Body of a tracked robot, IP67, 300 a year. Datum: front wheel axis, x forward, z up, y from mid-plane.

- Side plates close it at y = ±108, over a 1.5 mm gasket gap. M4 screws: x = -185, -115, -45, 58 at z = 42; x = -177, -91, -45, 50 at z = -43. Dowels, 5 mm: (-198, -30), (80, 6).
- Lids lie on z = 48, x = -203 to -64 and -62 to 78. M3 screws: 5 mm from each end at y = 0, ±51, ±102; mid-length at ±102. Access: about 110 × 180 mm each.
- Rear face x = -204. M16 × 1.5 fittings (y, z): ±62, ±31 at 26; ±62, ±31, 0 at -8; ±88 at 22. M12 camera: (0, 26), wall 4 mm. Antennas (±88), head socket (-31, -8) and camera are keyed by flats; the other eight screw into the wall.
- Inside: 60 mm motor at x = 43.5, z = 0, on a bracket that slides in from the right end, its lower edge at z = -37.5 to -38 from x = 20 to 58; battery tray posts, M4, at x = -177, -91, y = ±78.
- Belly above z = -58.

Battery, motors and drives sit between two side plates, so the body can be one constant section: a hollow 6063-T6 extrusion cut to 213 mm, with no joint along it to leak.

Wall thickness follows the holes. Belly and nose are 4 mm. The top is 8 mm, so that the M3 lid threads end blind with 2 mm left. The rear wall is 6 mm, spot-faced to 4 where the camera clamps.

Ribs 10 mm square, one of them cut lower, run along the section at every side screw and dowel. They cost nothing extra in the die and take M4 threads 11.6 mm deep from each end. Two of the belly ribs also carry the battery tray's posts.

The lower one is the belly rib at x = 50, which is 9 mm high with its top at z = -39. At the full 10 mm, the motor's bracket would pass over it with 0.05 mm to spare, less than an extrusion varies. At 9 mm it has 1.05 mm, and 2 mm remains above the rib's M4 threads.

Two windows of about 110 × 184 mm are milled in the top, with a 31 mm bridge between them as seat for both lids' edges. D-shaped holes set the antennas, head socket and camera upright. The belly lies at z = -49, inside its limit.

The model, in build123d:

```python
"""Hull."""

from build123d import *

RIGHT, LEFT = SIDES = (-1, 1)
DOWEL_FIT = 0.02
HULL_Y, HULL_REAR, HULL_NOSE, HULL_TOP, HULL_BELLY = 112, -204, 86, 48, -49
HULL_OUTSIDE = [(HULL_REAR, HULL_BELLY, 5), (62, HULL_BELLY, 20), (HULL_NOSE, -14, 20), (HULL_NOSE, 26, 20), (79, HULL_TOP, 1), (HULL_REAR, HULL_TOP, 1)]
BAY_REAR, BAY_FLOOR, BAY_ROOF = -198, -45, 40
HULL_INSIDE = [(BAY_REAR, BAY_FLOOR, 3), (60, BAY_FLOOR, 16), (82, -13, 16), (82, 25, 16), (77, BAY_ROOF, 3), (BAY_REAR, BAY_ROOF, 3)]
BATTERY_RIBS, RIB_W = (-177, -91), 10
LOW_RIB_H = 9  # the front belly rib, over which the motor's bracket slides in
SIDE_SCREWS = [(x, 42) for x in (-185, -115, -45, 58)] + [(x, -43) for x in (*BATTERY_RIBS, -45)] + [(50, -43)]
SIDE_DOWELS, SIDE_DOWEL_D = [(-198, -30), (80, 6)], 5
FLANGE_T = 4
GASKET_GAP = 1.5
TUBE_Y = HULL_Y - FLANGE_T - GASKET_GAP
LID_SCREW_Y = 102
WINDOW_Y = 92
FRONT_LID, REAR_LID = (-62, 78), (-203, -64)
LID_EDGE = 5
WINDOW_EDGE = 14.5
ROW_Z, PORT_PITCH = (26, -8), 31  # the two rows of sockets in the rear wall
TETHER, VENT, REAR_CAMERA, CHARGE, MAIN_SWITCH = [(k * PORT_PITCH, ROW_Z[0]) for k in range(-2, 3)]
EXPANSION, HEAD_SOCKET = [(k * PORT_PITCH, ROW_Z[1]) for k in (-2, 0, 1, 2)], (-PORT_PITCH, ROW_Z[1])
PORT_THREAD = 16
CAMERA_THREAD = 12
PORT_FLAT, PORT_PLAY = 1, 0.1  # cameras, jacks and the head's socket are set upright by a flat so deep in a D-hole, and drawn onto their seals by a nut
CAMERA_WALL = 4
CAMERA_SPOT_D = 22
ANTENNA_Y = 88
ANTENNA_Z = 22  # the jack's nut has room for a socket of 28 mm
TRAY_POST_Y = 78
RIB_TOP = -43 + RIB_W / 2
TRAY_POSTS = [(x, s * TRAY_POST_Y) for x in BATTERY_RIBS for s in SIDES]
THREAD_PITCH = {3: 0.5, 4: 0.7, 5: 0.8, 6: 1, 8: 1.25}
DOWN = (Align.CENTER, Align.CENTER, Align.MAX)


def outline(corners):
    """A face through corners (x, y), or (x, y, radius) where they are rounded."""
    face = Face(Wire.make_polygon([corner[:2] for corner in corners]))
    for x, y, *radius in corners:
        if radius:
            face = face.fillet_2d(radius[0], [face.vertices().sort_by_distance((x, y, 0))[0]])
    return face if face.normal_at().Z > 0 else -face


def kinks(face):
    """The vertices of a face's rim at which two edges meet at an angle."""
    edges = face.outer_wire().edges()
    ways = lambda v: [e.tangent_at(t) for e in edges for t in (0, 1) if (e.position_at(t) - Vector(v)).length < 1e-4]
    return [v for v in face.outer_wire().vertices() if abs(ways(v)[0].dot(ways(v)[1])) < 0.999]


def drill(d, depth):
    Cylinder(d / 2, depth, align=DOWN, mode=Mode.SUBTRACT)


def tap(d, depth):
    """A blind tapped hole, drilled two pitches deeper than its thread."""
    drill(d, depth)
    drill(d - THREAD_PITCH[d], depth + 2 * THREAD_PITCH[d])


def facing(way, *points):
    """Places for holes that are drilled into a face which looks that way."""
    return Locations(*[Plane(origin=point, z_dir=way).location for point in points])


def top(z, points):
    return facing((0, 0, 1), *[(x, y, z) for x, y in points])


def rounded_box(x0, x1, y, radius):
    return outline([(x0, -y, radius), (x1, -y, radius), (x1, y, radius), (x0, y, radius)])


def hull_section():
    with BuildSketch() as wall:
        add(outline(HULL_OUTSIDE))
        add(outline(HULL_INSIDE), mode=Mode.SUBTRACT)
        *others, (low_x, low_z) = SIDE_SCREWS
        with Locations(*others, *SIDE_DOWELS):  # ribs for the side plates' screws and dowels
            RectangleRounded(RIB_W, RIB_W, 1)
        with Locations((low_x, low_z - (RIB_W - LOW_RIB_H) / 2)):  # lower at its top only
            RectangleRounded(RIB_W, LOW_RIB_H, 1)
    return wall.sketch


def lid_screws(lid):
    ends = (lid[0] + LID_EDGE, lid[1] - LID_EDGE)
    return [(x, k * LID_SCREW_Y / 2) for x in ends for k in range(-2, 3)] + [(sum(lid) / 2, s * LID_SCREW_Y) for s in SIDES]


def window(lid, grown=0):
    return rounded_box(lid[0] + WINDOW_EDGE - grown, lid[1] - WINDOW_EDGE + grown, WINDOW_Y + grown, 6 + grown)


REAR_PORTS, ANTENNA_PORTS = [TETHER, CHARGE, MAIN_SWITCH, *EXPANSION, VENT], [(s * ANTENNA_Y, ANTENNA_Z) for s in SIDES]
KEYED_PORTS = [HEAD_SOCKET, *ANTENNA_PORTS]


def d_hole(thread):
    with BuildSketch() as hole:
        Circle(thread / 2 + PORT_PLAY)
        with Locations((0, thread / 2 - PORT_FLAT + PORT_PLAY)):
            Rectangle(thread, thread, align=(Align.CENTER, Align.MIN), mode=Mode.SUBTRACT)
        fillet(kinks(hole.face()), 1.6)
    return hole.sketch


keyed, lens, rear = d_hole(PORT_THREAD), d_hole(CAMERA_THREAD), Plane.YZ.offset(HULL_REAR)
with BuildPart() as hull:
    extrude(Plane.XZ * hull_section(), TUBE_Y, both=True)
    for lid in (FRONT_LID, REAR_LID):
        extrude(Plane.XY.offset(HULL_TOP) * window(lid), -14, mode=Mode.SUBTRACT)
        with top(HULL_TOP, lid_screws(lid)):
            tap(3, 5)
    with facing((-1, 0, 0), *[(HULL_REAR, y, z) for y, z in REAR_PORTS]):
        drill(PORT_THREAD, 7)
    for port in KEYED_PORTS:
        extrude(rear * Pos(*port) * keyed, 7, mode=Mode.SUBTRACT)
    extrude(rear * Pos(*REAR_CAMERA) * lens, 7, mode=Mode.SUBTRACT)
    with facing((-1, 0, 0), (HULL_REAR, *REAR_CAMERA)):
        drill(CAMERA_SPOT_D, BAY_REAR - HULL_REAR - CAMERA_WALL)
    with top(RIB_TOP, TRAY_POSTS):
        tap(4, 7.2)
    for s in SIDES:
        with facing((0, s, 0), *[(x, s * TUBE_Y, z) for x, z in SIDE_SCREWS]):
            tap(4, 11.6)
        with facing((0, s, 0), *[(x, s * TUBE_Y, z) for x, z in SIDE_DOWELS]):
            drill(SIDE_DOWEL_D - DOWEL_FIT, 11)

result = hull.part
```
